- One of two parallel rails, 200 mm apart, on the deck of an outdoor rover. They carry instruments and spread their load along a 2 mm sheet deck.
- Datum: the rearmost deck hole. Distances run forward.
- Deck: nine 5.5 mm holes at a pitch of 51 mm, screwed from below. The flat deck runs from −60 to 463 mm, then falls away at 45°.
- On top, 55 mm above the deck: a sensor plate with M4 screws at 153 and 204, and two crossbars with M4 screws at 258.5 and 398.5.
- Other payload, 25 kg over both rails, bolts on top with M5 screws. Users also need places for straps.
- Bumps of 3 g. Mass matters.
- 100 a year.

A plate on edge is stiff in the direction of the load and needs no folding or welding. I laser-cut it from 8 mm 6061, 519 mm long and 55 mm high, with its front end sloped at 45° like the deck. The thickness leaves 1.5 mm beside an M5 thread in the edge.

Nine 31 mm holes take off 147 g and give straps a place to pass. They share the deck's 51 mm pitch but lie between its screws, for a reason. A tapped hole with its run-out and drill tip goes 17 mm deep, and only 13.5 mm of metal lies below each large hole. In the 20 mm webs there is room.

The top edge has five free M5 threads over the same webs, and M4 threads for the sensor plate and crossbars. The threads are 12 mm deep. In a 3 g bump the payload weighs 735 N, about 41 N at each deck screw.

CAD program (CadQuery, mm):

```python
"""Rail. X runs forward and z up from the deck; the rearmost deck hole, the brief's datum, is at x = -255.5."""

import cadquery as cq

RAIL_X = (-313, 206)
RAIL_H = 55
RAIL_T = 8
RAIL_HOLE_X, RAIL_HOLE_Z, RAIL_HOLE_D, RAIL_PITCH, RAIL_HOLES = -281, 29, 31, 51, 9
RAIL_WEBS = [RAIL_HOLE_X + (k + 0.5) * RAIL_PITCH for k in range(RAIL_HOLES)]
PAYLOAD_X, RAIL_THREAD = RAIL_WEBS[:3] + RAIL_WEBS[6:8], 12  # free M5 threads in the top edge
CROSSBAR_X = (3, 143)
IMU_PLATE_SCREW_X = RAIL_WEBS[3:5]

TAP_DRILL = {3: 2.5, 4: 3.3, 5: 4.2, 8: 6.8}
TAP_RUNOUT = 4


def tapped(plane, xs, size, depth):
    """Blind tapped holes, drilled a little deeper than their thread."""
    drill = TAP_DRILL[size]
    bottom = depth + TAP_RUNOUT
    hole = (
        cq.Workplane("XZ")
        .polyline([
            (0, 0),
            (size / 2, 0),
            (size / 2, -depth),
            (drill / 2, -depth),
            (drill / 2, -bottom),
            (0, -bottom - 0.3 * drill),
        ])
        .close()
        .revolve(360, (0, 0, 0), (0, 1, 0))
        .val()
    )
    return (
        cq.Workplane(plane)
        .pushPoints([(x, 0) for x in xs])
        .eachpoint(lambda loc: hole.moved(loc), useLocalCoordinates=True)
    )


rear, front = RAIL_X
deck_face = cq.Plane(origin=(0, 0, 0), xDir=(1, 0, 0), normal=(0, 0, -1))
top_edge = cq.Plane(origin=(0, 0, RAIL_H), xDir=(1, 0, 0), normal=(0, 0, 1))

rail = (
    cq.Workplane("XZ")
    .polyline([(rear, 0), (front, 0), (front, 3), (front - RAIL_H + 3, RAIL_H), (rear, RAIL_H)])
    .close()
    .extrude(RAIL_T / 2, both=True)
    .edges("|Y")
    .fillet(1)
)
rail = rail.cut(
    cq.Workplane("XZ")
    .pushPoints([(RAIL_HOLE_X + k * RAIL_PITCH, RAIL_HOLE_Z) for k in range(RAIL_HOLES)])
    .circle(RAIL_HOLE_D / 2)
    .extrude(RAIL_T, both=True)
)
rail = (
    rail.cut(tapped(deck_face, RAIL_WEBS, 5, RAIL_THREAD))
    .cut(tapped(top_edge, PAYLOAD_X, 5, RAIL_THREAD))
    .cut(tapped(top_edge, [*IMU_PLATE_SCREW_X, *CROSSBAR_X], 4, RAIL_THREAD))
)

result = rail
```
